- Keeps a robot's wiring in its lane beside the battery, so that it can't sag onto sharp edges or rise against the deck.
- It stands on a 20 mm wide aluminium tube with an M5 thread in its top. That thread is the datum.
- Leads of up to 5 mm run square to the tube. They lie up to 21 mm to either side of the thread, and 35 to 72 mm above the tube.
- They are tied to the guide.
- Room: 40 mm to the side toward the battery, 42 mm to the other, and 98 mm up to the deck.
- Load: the leads' own weight, and jolts from kerbs.
- Damp, but out of direct rain.
- Four a robot, 40 a year.

The leads need a smooth frame around them, and a foot for one screw. Sintered PA12 makes both in one piece, doesn't cut insulation, and needs no tool for 40 a year.

The window is 54 x 49 mm, centred 53.5 mm above the tube, with 4 mm corner radii. It leaves roughly 4 mm around the outermost leads. Its frame is 4 mm wide all round and 4 mm thick, so a cable tie goes round it almost anywhere. Outside it measures 62 mm across and ends 82 mm up, well clear of battery and deck.

A post 24 mm wide joins the frame to a foot of 20 x 24 x 4 mm, which covers the tube's width. Post and frame stand at one edge of the foot, so the 5.5 mm screw hole in its middle stays open to a key from above.

The part in build123d (millimetres):

```python
"""Cable guide."""

from functools import cache
from build123d import *

TUBE = 20
FRAME_BOTTOM = 117
RAIL_TOP = FRAME_BOTTOM + TUBE
GUIDE_Z = 190.5
GUIDE_WINDOW = (54, 49)
GUIDE_T = 4
ON_BASE = (Align.CENTER, Align.CENTER, Align.MIN)
CUT = Mode.SUBTRACT


def rod(d, z0, z1, at=((0, 0),), mode=Mode.ADD):
    """A cylinder along z at each place."""
    with Locations(*at), Locations((0, 0, (z0 + z1) / 2)):
        Cylinder(d / 2, abs(z1 - z0), mode=mode)


def holes(d, at, reach=8):
    """Holes through a wall, along the z of each place."""
    rod(d, -reach, reach, at, CUT)


@cache
def make_cable_guide():
    """Stands on a bearer; the harness passes its window, and is tied to it."""
    with BuildPart() as part:
        with BuildSketch(Plane.YZ.offset(-TUBE / 2)):
            Rectangle(24, GUIDE_Z - RAIL_TOP, align=(Align.CENTER, Align.MIN))
            with Locations((0, GUIDE_Z - RAIL_TOP)):
                RectangleRounded(GUIDE_WINDOW[0] + 2 * GUIDE_T, GUIDE_WINDOW[1] + 2 * GUIDE_T, 2 * GUIDE_T)
                RectangleRounded(*GUIDE_WINDOW, GUIDE_T, mode=CUT)
        extrude(amount=GUIDE_T)
        Box(TUBE, 24, GUIDE_T, align=ON_BASE)
        holes(5.5, [(0, 0)], GUIDE_T)
    return part.part


result = make_cable_guide()
```
